This tray is the back of a dosing unit's housing. It lies on a panel in a damp cabinet at up to 45 °C, its y = 0 end down; measure x across from the rim's left edge, y up from the rim's lowest edge and z out from the panel. The chassis drops in from the front, its deck flush at z = 70 over x 3.2 to 134.8 and y 3.2 to 237.8; left of x = 61 a 55° step lifts its lower edge to y = 15.2. It closes the top end itself between x = 14.4 and 123.6, narrowing 3° a side toward the panel. Its bosses for ST2.9 x 13 screws end at z = 56, at (23, 207), (23, 34) and (115, 24); an M3 x 8 screw comes through its 2.5 mm floor, underside z = 7.5, at (126.5, 230.5). Pump heads move out to x = 132.7 above z = 31. A 5 mm cable leaves the lower end at x = 105, z = 58. Leaks must drain, hanging or lying. We need 20,000 a year.

A deep tray with wells, a cable hole and an open end suits one ABS moulding, parted at the rim. Walls are 3 mm and the floor 2.5 mm. The sides lean 2° so that the 70 mm depth releases; at z = 31 the inner face is still at x = 133.6, clear of the pump heads.

Three wells let the screws in from the back. Their seats are 2.5 mm thick, which leaves 10.5 mm of each screw in its boss. The M3 screw gets a boss bored 4 mm for a heat-set insert, ending at z = 7.5 under the chassis floor.

The lower end has two levels because it follows the chassis's step, so each level has its own drain, 6 mm wide and 4 mm high. Each is cut through both floor and end wall, and so works lying. Hanging, these drains alone fall short: the lower wall's 2° lean runs water away from the panel, and with no other way out it can stand 2.1 mm deep against the chassis's skirt, which ends at z = 64.5, before it reaches a drain. So the lower wall also has two notches in its rim, at x = 35 and x = 124, each 10 mm deep and 6 mm wide at its foot, so that 4.5 mm stays open behind the skirt. Open to the rim and widening 3° a side toward it, they need no slide in the mould. The cable hole is 5.4 mm, with a 1.5 mm collar and a flared mouth that spares the jacket.

The part in FreeCAD (millimetres):

```python
"""Cover."""

import FreeCAD as App
import Part
from FreeCAD import Vector
from math import radians, sin, tan

WIDTH, LENGTH, HEIGHT = 138, 241, 70
STEP_X, STEP_Y, STEP_ANGLE, STEP_R = 59.5, 12, 55, 10  # the S in the near end
COVER_WALL, WALL, PLAY = 3, 2.5, 0.2
SIDE_DRAFT, DRAFT, SHUT_OFF = 2, 0.6, 3  # SHUT_OFF: where the mould's steel closes on steel
LEAN = tan(radians(DRAFT))
CEILING = HEIGHT - WALL
RETURN = 14  # the cover wraps this far round the top end
BAY_FAR = 234.5
BAY_FLOOR = 10
DRAIN_W, DRAIN_H, DRAINS = 6, 4, [(35, STEP_Y), (124, 0)]  # one at each level of the near end, low when the unit lies
NOTCH_H = 10  # a notch in the rim over each drain, low when the unit hangs; it reaches 4.5 past the chassis's skirt
WELL_D, WELLS = 11, [(23, 207), (23, 34), (115, 24)]  # the cover's screw wells
BAY_SCREW = (126.5, 230.5)
INSERT_D = 4
BOSS_H = 11.5
CLEAR = 3.2
BOSS_Z = CEILING - BOSS_H
CABLE_D, CABLE_X, CABLE_Z, COLLAR = 5, 105, 58, 1.5


def prism(points, direction):
    """Extrudes a closed polygon."""
    return Part.Face(Part.makePolygon(points + points[:1])).extrude(direction)


def post(d, z0, z1):
    """A round post or core pin that narrows from z0 toward z1."""
    h = abs(z1 - z0)
    return Part.makeCone(d / 2, d / 2 - h * LEAN, h, Vector(0, 0, z0), Vector(0, 0, z1 - z0))


def rounded(corners, radii, z):
    """A closed outline at height z with a radius at each corner."""
    points = [Vector(x, y, z) for x, y in corners]
    arcs = []
    for i, (p, r) in enumerate(zip(points, radii)):
        u = (points[i - 1] - p).normalize()
        v = (points[(i + 1) % len(points)] - p).normalize()
        half = u.getAngle(v) / 2
        reach = r / tan(half)
        middle = p + (u + v).normalize() * (r / sin(half) - r)
        arcs.append((p + u * reach, middle, p + v * reach))

    edges = []
    for i, (start, middle, end) in enumerate(arcs):
        edges.append(Part.Arc(start, middle, end).toShape())
        edges.append(Part.LineSegment(end, arcs[(i + 1) % len(arcs)][0]).toShape())
    return Part.Wire(edges)


def plan(inset, z):
    """The housing's outline at height z, inset from the cover's outside."""
    side, far = inset + (HEIGHT - z) * tan(radians(SIDE_DRAFT)), LENGTH - inset - (HEIGHT - z) * LEAN
    knee = STEP_X + side * tan(radians(STEP_ANGLE / 2))
    corners = [(side, STEP_Y + side), (knee, STEP_Y + side), (knee + STEP_Y / tan(radians(STEP_ANGLE)), side),
               (WIDTH - side, side), (WIDTH - side, far), (side, far)]
    r = max(4 - inset, 1)
    return rounded(corners, [r, STEP_R + side, STEP_R - side, r, r, r], z)


def tub(inset, z0, fillet):
    """The housing's volume from z0 to the rim, rounded along the bottom."""
    solid = Part.makeLoft([plan(inset, z0), plan(inset, HEIGHT)], True, True)
    bottom = min(solid.Faces, key=lambda face: face.CenterOfMass.z)
    return solid.makeFillet(fillet, bottom.Edges)


def end_wedge(inset):
    """The width of the cover's open end."""
    lean = HEIGHT * tan(radians(SHUT_OFF))
    return prism(
        [Vector(inset, 0, HEIGHT), Vector(inset + lean, 0, 0),
         Vector(WIDTH - inset - lean, 0, 0), Vector(WIDTH - inset, 0, HEIGHT)],
        Vector(0, 2 * LENGTH, 0),
    )


def cover_window():
    near = BAY_FAR + 0.2
    return prism(
        [Vector(0, near, HEIGHT), Vector(0, near + HEIGHT * LEAN, 0),
         Vector(0, LENGTH + 5, 0), Vector(0, LENGTH + 5, HEIGHT)],
        Vector(WIDTH, 0, 0),
    ).common(end_wedge(RETURN))


def drain(x, y):
    a, b, lean = DRAIN_W / 2, 7.5 / 2, DRAIN_H * tan(radians(SHUT_OFF))
    wedge = Part.makeWedge(-a, 0, -b, -b + lean, -a + lean, a, DRAIN_H, b, b - lean, a - lean)
    return wedge.rotated(Vector(0, 0, 0), Vector(1, 0, 0), 90).translated(Vector(x, y + b, 0))


def notch(x, y):
    """A notch through the near wall that widens toward the rim."""
    foot, lean = DRAIN_W / 2, NOTCH_H * tan(radians(SHUT_OFF))
    return prism(
        [Vector(x - foot, y - 1, HEIGHT - NOTCH_H), Vector(x + foot, y - 1, HEIGHT - NOTCH_H),
         Vector(x + foot + lean, y - 1, HEIGHT), Vector(x - foot - lean, y - 1, HEIGHT)],
        Vector(0, COVER_WALL + 2, 0),
    )


cover = tub(0, 0, 3.5)
room = tub(COVER_WALL, WALL, 0.9)
cover = cover.cut(room).cut(cover_window())
for x, y in DRAINS:
    cover = cover.cut(drain(x, y)).cut(notch(x, y))

boss = Part.makeCone(WELL_D / 2 + 2.2, WELL_D / 2 + 1, BOSS_Z - 1, Vector(0, 0, 1))
well = Part.makeCone(WELL_D / 2, WELL_D / 2 - 1.2, BOSS_Z - WALL).fuse(Part.makeCylinder(CLEAR / 2, BOSS_Z))
for x, y in WELLS:
    cover = cover.fuse(boss.translated(Vector(x, y, 0))).cut(well.translated(Vector(x, y, 0)))

cover = cover.fuse(post(2 * INSERT_D + 0.2, 1, BAY_FLOOR - WALL).translated(Vector(*BAY_SCREW, 0)))
cover = cover.cut(post(INSERT_D, BAY_FLOOR - WALL, 1.5).translated(Vector(*BAY_SCREW, 0)))

# collar round the cable
outward = Vector(0, -1, 0)
collar = Part.makeCylinder(CABLE_D / 2 + COLLAR, 2 + COLLAR, Vector(CABLE_X, 2, CABLE_Z), outward)
# its hole, with a bell mouth
r = CABLE_D / 2 + PLAY
cable_hole = Part.makeCylinder(r, COVER_WALL + COLLAR, Vector(CABLE_X, COVER_WALL + 1, CABLE_Z), outward).fuse(
    Part.makeCone(r, r + 0.4, 1, Vector(CABLE_X, 1 - COLLAR, CABLE_Z), outward)
)
cover = cover.fuse(collar).cut(cable_hole)

result = cover.removeSplitter()
Part.show(result)
```
